Inside the coil spring of a wheel suspension we want one piece that centres the spring's top and carries the bump stop. It hangs from the underside of a cap, our datum. The cap is 8 mm thick with a 9 mm hole on the axis.

The spring has an inside diameter of 45 mm and is 112 mm long at rest. Its lower end follows a swinging arm and wanders up to 4.6 mm sideways. At the top of its swing the arm's seat must meet the bump stop 71.8 mm below the cap. The stop is a bought rubber buffer, 20 mm across and 15 mm high, with an M6 stud 10 mm long. When the drive wheels carry the whole laden vehicle, the buffer passes on about 0.85 kN. 400 a year, indoors.

Length follows at once: 71.8 less the 15 mm buffer leaves 56.8 mm.

The top 12 mm is a head of 42 mm diameter, 1.5 mm clear of the coils all round, which centres the spring. Below it a 45° shoulder leads down to a 32 mm stem. That leaves 6.5 mm to the coils, more than the 4.6 mm that the spring's foot wanders, so the coils don't rub. The stem is still wider than the buffer and backs its whole base.

An M8 thread 18 mm deep in the head takes a screw through the cap. An M6 thread 12 mm deep below takes the buffer's stud with 2 mm to spare. The 0.85 kN goes straight up into the cap as pressure, about 1 MPa in the stem, so aluminium 6061 is ample and quick to turn from bar. A 3 mm chamfer at the tip eases it into the spring.

The part in build123d (millimetres):

```python
"""Spring guide. The buffer's base lies at z = 0, the cap's underside at z = GUIDE_LONG."""

from math import cos, radians, tan
from build123d import *

X, Y, Z = Vector(1, 0, 0), Vector(0, 1, 0), Vector(0, 0, 1)
CUT, ADD = Mode.SUBTRACT, Mode.ADD
ARM_BUMP = 5
PIVOT_Y = -150
PIVOT_Z = 54
SPRING_Y = 165
PAD_Z = 83
PAD_T = 10
SPRING_FITTED = 112
SEAT_D = 42
SEAT_HIGH = 12
GUIDE_D = 32
BUFFER_HIGH = 15
BUFFER_TIP = 10
BUFFER_STUD = 10
SPRING_Z = PAD_Z + PAD_T
SPRING_TOP = SPRING_Z + SPRING_FITTED
BUMP_Z = PIVOT_Z + (SPRING_Z + SEAT_HIGH - PIVOT_Z) / cos(radians(ARM_BUMP)) + (SPRING_Y + BUFFER_TIP / 2 - PIVOT_Y) * tan(radians(ARM_BUMP))
GUIDE_LONG = round(SPRING_TOP - BUMP_Z - BUFFER_HIGH, 1)


def at(x=0, y=0, z=0, up=Z, right=None):
    """A place whose z points along up."""
    return Location(Plane((x, y, z), x_dir=right or (Y if abs(Vector(up).X) > 0.999 else X), z_dir=up))


def bore(places, d, depth):
    """Holes that sink from each place against its z."""
    with Locations(*places):
        Cylinder(d / 2, depth, align=(Align.CENTER, Align.CENTER, Align.MAX), mode=CUT)


def turned(points, mode=ADD):
    """Revolves a half section of (radius, z) points about z."""
    with BuildSketch(Plane.XZ, mode=Mode.PRIVATE) as half:
        Polygon(*points, align=None)
    revolve(half.sketch, Axis.Z, mode=mode)


stem, r, neck = GUIDE_D / 2, SEAT_D / 2, GUIDE_LONG - SEAT_HIGH
with BuildPart() as guide:
    turned([(0, 0), (stem - 3, 0), (stem, 3), (stem, neck - r + stem), (r, neck), (r, GUIDE_LONG - 0.5), (r - 0.5, GUIDE_LONG), (0, GUIDE_LONG)])
    bore([at(z=GUIDE_LONG)], 8, 18)
    bore([at(up=-Z)], 6, BUFFER_STUD + 2)

result = guide.part
```
